Oil enters a dosing pump from a silicone hose, 6 mm bore and 10 mm outside, held by a spring clip. One fitting must join the hose to the valve body and also form the seat for the inlet valve's 5 mm ball. Distances run from the body's side face. The port is M10 x 1, 8 mm deep, then 9 mm bore, and the ball's cage begins 7.3 mm in. Round the mouth is a recess 13.8 mm wide and 1.2 mm deep with an O-ring 10.5 x 1.5. A cover's wall stands 12 mm out from the face, and only the hose end may pass it. With a blocked needle the pump side sees 102 bar while the hose side stays near zero. The oil is at 60 °C and for food contact. The fitting comes off for cleaning; 300 a year.

Putting seat and hose barb in one piece saves a joint in the oil's way. It is turned from 316 bar, with thread and seat cut first so that they share an axis.

The spigot is 7 mm long and ends in a 3.8 mm hole, whose edge the 5 mm ball closes. Behind it the bore opens to 4.5 mm to ease suction. The flange is 16 mm across, so it covers the 13.8 mm recess and comes home on metal while the ring is squeezed. It is 6 mm thick, inside the cover, and has flats 14 mm across.

The barb's stem is 6.5 mm and its ridge 7.2 mm, both larger than the hose's bore, with a 5.9 mm tip to start it. At 102 bar over the recess the pull is about 1,500 N. The spigot's end passes its share straight to the thread. The thread relief, 8.5 mm over 4.5 mm, carries only what presses on the flange, about 950 N, at 23 MPa, and the pull of tightening besides.

The model, in OpenSCAD:

```openscad
// Inlet seat.

$fn = 96;

eps = 0.01;
fine_pitch = 1.0;
seat_d = 3.8;
seat_l = 1;
feed_bore = 4.5;
fitting_d = 16;
fitting_flats = 14;
fitting_t = 6;
fitting_spigot = 7;
port_thread = 10;
barb_d = 6.5;
barb_l = 12;
barb_tip = 5.9;
ridge_d = 7.2;
ridge_l = 4;

tip = fitting_t + barb_l;
throat = 2 * seat_l - fitting_spigot;

// A fine thread under a shoulder at z = 0, from its tip to its relief.
function spigot(thread, length) =
    let (root = thread - 1.5 * fine_pitch)
    [
        [root, -length],
        [thread, 0.75 * fine_pitch - length],
        [thread, -1.5 * fine_pitch],
        [root, -1.5 * fine_pitch],
        [root, 0]
    ];

// The ridge that keeps the hose on, and its lead-in.
function barb_end(tip) = [
    [barb_d, tip - ridge_l],
    [ridge_d, tip - ridge_l],
    [barb_tip, tip]
];

// Revolves a closed profile of [diameter, z] about z.
module turned(profile) {
    rotate_extrude()
        polygon([for (p = profile) [p[0] / 2, p[1]]]);
}

module spanner_flats(flats, z0, z1) {
    for (a = [0, 180])
        rotate([0, 0, a])
            translate([-flats, flats / 2, z0])
                cube([2 * flats, flats / 2, z1 - z0 + eps]);
}

difference() {
    turned(concat(
        [[seat_d, -fitting_spigot]],
        spigot(port_thread, fitting_spigot),
        [[fitting_d, 0], [fitting_d, fitting_t], [barb_d, fitting_t]],
        barb_end(tip),
        [[feed_bore, tip], [feed_bore, throat], [seat_d, throat]]
    ));
    spanner_flats(fitting_flats, 1, fitting_t);
}
```
